In a 24 V brushed motor, two brass terminals must be held and insulated where they pass through the aluminium rear cover. The cover's floor is 6 mm thick, with a room of 29 mm bore in front and two openings of 6.8 x 9.3 mm centred 10 mm either side of the axis. Taking the floor's front face as datum, each terminal is a 4 x 0.8 mm strip from 9 mm in front to 1 mm behind, then a 2.8 x 0.8 mm tab, 7 mm long, for a push-on receptacle. A 10 mm commutator turns through the middle. A capacitor 2.5 mm thick and 4 mm long lies beside the terminals. The air may reach 85 °C, and 1,000 are needed a year.

Receptacles are pushed and pulled on the tabs, so the terminals must be locked in, not just slid in. I mould glass-filled, flame-retardant PBT round them; plastic fills a 1.6 mm hole in each strip and keys it.

The body is a disc 28 mm across and 2 mm thick, bonded to the cover's floor. Its 12 mm bore clears the commutator by 1 mm.

Two oblong bosses, 7 mm long, pass through the cover with 0.15 mm of play a side at the root and end 1 mm beyond it. Each is a socket of about 4 x 6.5 mm round its tab, so the receptacle cannot touch the cover. Bosses and sockets have 1 degree of draft, and the walls run from 1.2 mm at the root to 1.0 mm at the mouth.

A pocket of 5 x 3 x 1 mm cradles the capacitor while it is bonded.

CAD program (FreeCAD, mm):

```python
"""Brush holder. Moulded round both terminals; its sockets insulate tabs and receptacles through the cover."""

import math

import FreeCAD as App
import Part
from FreeCAD import Vector

HOLDER_D, HOLDER_BORE, HOLDER_T = 28, 12, 2
BOSS_D, BOSS_L, BOSS_PLAY = 6.8, 7, 0.3
SOCKET_D, SOCKET_SPAN = 4, 2.5                  # each boss is an oblong socket round its tab
TAB_W, TAB_T, TAB_L, TAB_HOLE = 2.8, 0.8, 7, 1.2  # DIN 46244 tab; from its root to the motor's rear cap, a straight receptacle and its wire have 18 mm
TAB_LEAD = 0.5
TERMINAL_W, TERMINAL_X = 4, 10
TERMINAL_IN, TERMINAL_OUT = 9, 1                # each way from the holder's seat
ANCHOR_D, ANCHOR_Z = 1.6, 0.5
CRADLE_AT, CRADLE = (6.5, 8), (5, 3, 1)         # for the capacitor


def rod(d, start, end):
    """A cylinder on the axis."""
    return Part.makeCylinder(d / 2, end - start, Vector(0, 0, start))


def oblong(d, x, z):
    r, h = d / 2, SOCKET_SPAN / 2
    a, b = Vector(x + r, -h, z), Vector(x + r, h, z)
    c, e = Vector(x - r, h, z), Vector(x - r, -h, z)
    return Part.Wire([
        Part.LineSegment(a, b).toShape(),
        Part.Arc(b, Vector(x, h + r, z), c).toShape(),
        Part.LineSegment(c, e).toShape(),
        Part.Arc(e, Vector(x, -h - r, z), a).toShape(),
    ])


def oblongs(d, start, length, taper):
    """One round each terminal, down from start; a positive taper narrows it."""
    end_d = d - 2 * length * math.tan(math.radians(taper))
    return [
        Part.makeLoft([oblong(d, x, start), oblong(end_d, x, start - length)], True, True)
        for x in (TERMINAL_X, -TERMINAL_X)
    ]


def make_terminal():
    """z = 0 at the holder's seat; plastic keys through the upper hole."""
    x, w, t = -TAB_T / 2, TERMINAL_W / 2, TAB_W / 2
    shoulder = -TERMINAL_OUT
    tip = shoulder - TAB_L
    outline = [
        (-w, TERMINAL_IN), (-w, shoulder), (-t, shoulder),
        (-t, tip + TAB_LEAD), (-t + TAB_LEAD, tip),
        (t - TAB_LEAD, tip), (t, tip + TAB_LEAD),
        (t, shoulder), (w, shoulder), (w, TERMINAL_IN),
    ]
    points = [Vector(x, y, z) for y, z in outline]
    blank = Part.Face(Part.makePolygon(points + points[:1])).extrude(Vector(TAB_T, 0, 0))
    anchor = Part.makeCylinder(ANCHOR_D / 2, TAB_T, Vector(x, 0, ANCHOR_Z), Vector(1, 0, 0))
    hole = Part.makeCylinder(TAB_HOLE / 2, TAB_T, Vector(x, 0, shoulder - TAB_L / 2), Vector(1, 0, 0))
    return blank.cut(anchor).cut(hole)


holder = rod(HOLDER_D, 0, HOLDER_T).cut(rod(HOLDER_BORE, 0, HOLDER_T))
holder = holder.multiFuse(oblongs(BOSS_D - BOSS_PLAY, 0, BOSS_L, 1)).removeSplitter()
for socket in oblongs(SOCKET_D, -TERMINAL_OUT, BOSS_L, -1):
    holder = holder.cut(socket)

cradle_corner = Vector(CRADLE_AT[0] - CRADLE[0] / 2, CRADLE_AT[1] - CRADLE[1] / 2, HOLDER_T - CRADLE[2])
holder = holder.cut(Part.makeBox(*CRADLE, cradle_corner))

terminal = make_terminal()
for x in (TERMINAL_X, -TERMINAL_X):
    holder = holder.cut(terminal.translated(Vector(x, 0, 0)))

result = holder.removeSplitter()
Part.show(result)
```
